Turning this piece by 90° opens or shuts a solvent line in a soft PTFE body, without grease. Distances run outward from the body's axis: the bore is 6.8 mm from 2.5 mm, 7.0 mm from 7 mm and 8.0 mm from 16 mm to the surface at 17 mm; a 1.6 mm passage crosses it at 10.4 mm, and a 7 x 1 mm rubber ring sits in the wall at 13.4 to 14.8 mm. A fixed 2.5 mm pin, parallel to the passage, crosses at 5.5 mm with its axis 3.1 mm off the bore's and must set both stops and retain the piece; a 3 x 18 mm handle pin takes 20 N some 13 mm from the turning axis. Make 10,000 a year for water, methanol and acetonitrile at 0.5 bar.

- **Material:** PCTFE is harder than the PTFE round it and resists the liquids. It is turned from rod, then slotted and cross-drilled.
- **Seat:** 7.14 mm in the 7.0 mm bore. The 0.14 mm of interference seals the line and holds the setting.
- **Flow hole:** 1.8 mm, slightly wider than the passage. It leaves 2.1 mm of land before the rubber ring.
- **Tail:** 6.7 mm, so its slot passes the seat and the ring without scraping them.
- **Stops:** the slot is 2.7 mm wide for the 2.5 mm pin. Two flats at right angles, 1.75 mm from the axis, stop the plug open and shut; the slot's side walls keep it in.
- **Head:** 7.9 mm, ending at 25 mm. The handle hole is 2.9 mm for a press fit and leans 10° outward, away from the body.

The model, in build123d:

```python
"""Plug. Along +Z from the PTFE body's axis (z = 0) outward; the flow hole lies along X."""

from build123d import *

PORT_R = 11
PASSAGE_OFF = 0.6  # the passage lies this much nearer the body's axis than the tube port at its top, so that a 1.6 mm tube pushed into the port stops short of the plug
PASSAGE_R = PORT_R - PASSAGE_OFF
HEAD_D = 7.9
HEAD_END = 25
HEAD_EDGE = 0.8
SEAT_D = 7
SEAT_TIGHT = 0.14
LEAD_IN = 0.5
MOUTH_AT = 16
TAIL_D, PLUG_TIP, END_PLAY, FLOW_D = 6.7, 2.7, 0.1, 1.8
KEEPER_D = 2.5
KEEPER_AT = 5.5
KEEPER_OFF = 3.1
SLOT_W = KEEPER_D + 2 * END_PLAY
SLOT_R, SLOT_AT = KEEPER_OFF - SLOT_W / 2, KEEPER_AT - SLOT_W / 2
PIN_D = 3
PIN_AT = 21.3
PIN_LEAN = 10
PIN_TIGHT = 0.1


def turned(*outline, arc=360):
    """A solid of revolution about Z from corners (r, z) or (r, z, fillet); part of a turn is centred on +X."""
    with BuildPart() as solid:
        with BuildSketch(Plane.XZ.rotated((0, 0, -arc / 2))) as section:
            Polygon(*[corner[:2] for corner in outline], align=None)
            for r, z, radius in (corner for corner in outline if len(corner) == 3):
                fillet(section.vertices().sort_by_distance((r, z))[0], radius)
        revolve(axis=Axis.Z, revolution_arc=arc)
    return solid.part


def plug_outline():
    """(radius, z) corners over tail, seat and shoulder."""
    seat_r, slot_end, shoulder = (SEAT_D + SEAT_TIGHT) / 2, SLOT_AT + SLOT_W, MOUTH_AT + END_PLAY
    return [(TAIL_D / 2 - 0.2, PLUG_TIP), (TAIL_D / 2, PLUG_TIP + LEAD_IN), (TAIL_D / 2, slot_end),
            (seat_r, slot_end + LEAD_IN), (seat_r, shoulder), (HEAD_D / 2, shoulder)]


with BuildPart() as plug:
    add(turned((0, PLUG_TIP), *plug_outline(), (HEAD_D / 2, HEAD_END, HEAD_EDGE), (0, HEAD_END)))
    # The slot's floor: two stop faces, square to each other, and a quarter round between them
    with BuildSketch(Plane.XY.offset(SLOT_AT)):
        Circle(HEAD_D / 2)
        with Locations((SEAT_D - SLOT_R, SLOT_R - SEAT_D)):
            RectangleRounded(2 * SEAT_D, 2 * SEAT_D, SLOT_R, mode=Mode.SUBTRACT)
    extrude(amount=SLOT_W, mode=Mode.SUBTRACT)
    with Locations(Location((0, 0, PASSAGE_R), (0, 90, 0))):
        Hole(FLOW_D / 2)
    with Locations(Location((0, 0, PIN_AT), (0, PIN_LEAN - 90, 0))):
        Hole((PIN_D - PIN_TIGHT) / 2)

result = plug.part
```
